Two 60 x 60 x 25 mm fans stand on the outside of a UPS's rear panel and blow rearward. They need a guard that lets their air out and keeps fingers away.

Datum: the panel's outer face, midway between the fans, heights from the case's underside. Fan centres are at x ±36, height 181; their screw heads stand 3.5 mm beyond the frames. M4 threads in the panel lie at x ±75.5, height 169.6.

The panel ends at height 138. Below that the rear face is set back 23 mm and holds power outlets, whose plugs reach up to height 115 under the fans. Staff plug and unplug there by feel, so edges must not cut. Dry indoor air, 2,000 a year.

Air has to leave as freely as the fans deliver it. The rear face carries 136 square holes of 6.35 mm, 5,480 mm² in all, against about 5,010 mm² for the two fan mouths, and no finger passes them.

The hood is 38 mm deep. Its inner face lies 11.8 mm behind the fans, so the air can spread to holes that are not straight behind the blades.

I punch and bend it from 1.2 mm galvanised steel and tumble it to break the edges. A flange on each side lies flat on the panel, with a small ear for its M4 screw.

The underside slopes in from height 143 to 121, then runs back to 3 mm from the recessed face. That leaves 6 mm above the highest plug.

The model, in FreeCAD:

```python
"""Hood."""

import FreeCAD as App
import Part
from FreeCAD import Vector

T = 1.2
BEND = 2 * T  # outside radius
CLEAR = {4: 4.5}
DECK = 138
STEP = 23
VENT = 6.35
VENT_PITCH = 7.65
HOOD_W, HOOD_D, HOOD_TOP, HOOD_KNEE, HOOD_LOW, HOOD_Z = 137, 38, 218, 143, 121, 181
HOOD_SLOPE = 29
BATTERY_COVER = (50.2, 169.6)

HOOD_SCREWS = [(-75.5, BATTERY_COVER[1]), (75.5, BATTERY_COVER[1])]

XY = App.Rotation()
YZ = App.Rotation(Vector(1, 1, 1), 120)


def fold(plane, points, start, end, t=T):
    """A bent strip along the plane's normal. The points follow one face of the sheet, with the metal on their left."""
    points = [Vector(px, py, start) for px, py in points]
    lefts = [Vector(0, 0, 1).cross(b - a).normalize() for a, b in zip(points, points[1:])]
    corners = list(zip(points[1:], zip(lefts, lefts[1:])))

    def bend(corner, a, b, depth):
        reach = 2 * t if a.cross(b).z > 0 else -t
        centre = corner + (a + b) * (reach / (1 + a.dot(b)))
        arc = [centre + n * (depth - reach) for n in (a, (a + b).normalize(), b)]
        return arc[::-1] if depth else arc

    # single points and three-point arcs, joined by straight lines
    far, near = points[-1] + lefts[-1] * t, points[0] + lefts[0] * t
    section = [[points[0]]]
    section += [bend(corner, a, b, 0) for corner, (a, b) in corners]
    section += [[points[-1]], [far]]
    section += [bend(corner, a, b, t) for corner, (a, b) in reversed(corners)]
    section += [[near]]

    edges = []
    for piece, following in zip(section, section[1:] + section[:1]):
        if len(piece) == 3:
            edges.append(Part.Arc(*piece).toShape())
        edges.append(Part.LineSegment(piece[-1], following[0]).toShape())
    strip = Part.Face(Part.Wire(edges)).extrude(Vector(0, 0, end - start))
    strip.Placement = App.Placement(Vector(0, 0, 0), plane)
    return strip


x, y, back = HOOD_W / 2, -HOOD_D, STEP - 3

# top, front, slope and bottom in one strip, and the front wrapped around to the sides
hood = fold(
    YZ,
    [(0, HOOD_TOP), (y, HOOD_TOP), (y, HOOD_KNEE), (y + HOOD_SLOPE, HOOD_LOW), (back, HOOD_LOW)],
    BEND - x,
    x - BEND,
).fuse(fold(XY, [(-x, -BEND), (-x, y), (x, y), (x, -BEND)], HOOD_KNEE + 1.5, HOOD_TOP - BEND))

# side wall with its screw flange
outline = [
    (y + BEND, HOOD_TOP),
    (y + BEND, HOOD_KNEE - 1.8),
    (y + HOOD_SLOPE, HOOD_LOW),
    (back, HOOD_LOW),
    (back, DECK - 1),
    (-BEND, DECK - 1),
    (-BEND, HOOD_TOP),
]
wall = Part.makePolygon([Vector(x - T, py, pz) for py, pz in outline + outline[:1]])
side = (
    Part.Face(wall)
    .extrude(Vector(T, 0, 0))
    .fuse(fold(XY, [(x, -10), (x, -T), (x + 8, -T)], 163.5, 211))
    .fuse(Part.makeBox(4.5, T, 12.5, Vector(x + 7, -T, 163.5)))
    .removeSplitter()
)
hood = hood.fuse(side).fuse(side.mirror(Vector(0, 0, 0), Vector(1, 0, 0))).removeSplitter()

# screw holes
for px, pz in HOOD_SCREWS:
    hood = hood.cut(Part.makeCylinder(CLEAR[4] / 2, T, Vector(px, -T, pz), Vector(0, 1, 0)))

# vents
vents = [
    Part.makeBox(
        VENT,
        T,
        VENT,
        Vector((i - 8) * VENT_PITCH - VENT / 2, y, HOOD_Z + (j - 3.5) * VENT_PITCH - VENT / 2),
    )
    for i in range(17)
    for j in range(8)
]
hood = hood.cut(Part.makeCompound(vents))

result = hood.removeSplitter()
Part.show(result)
```
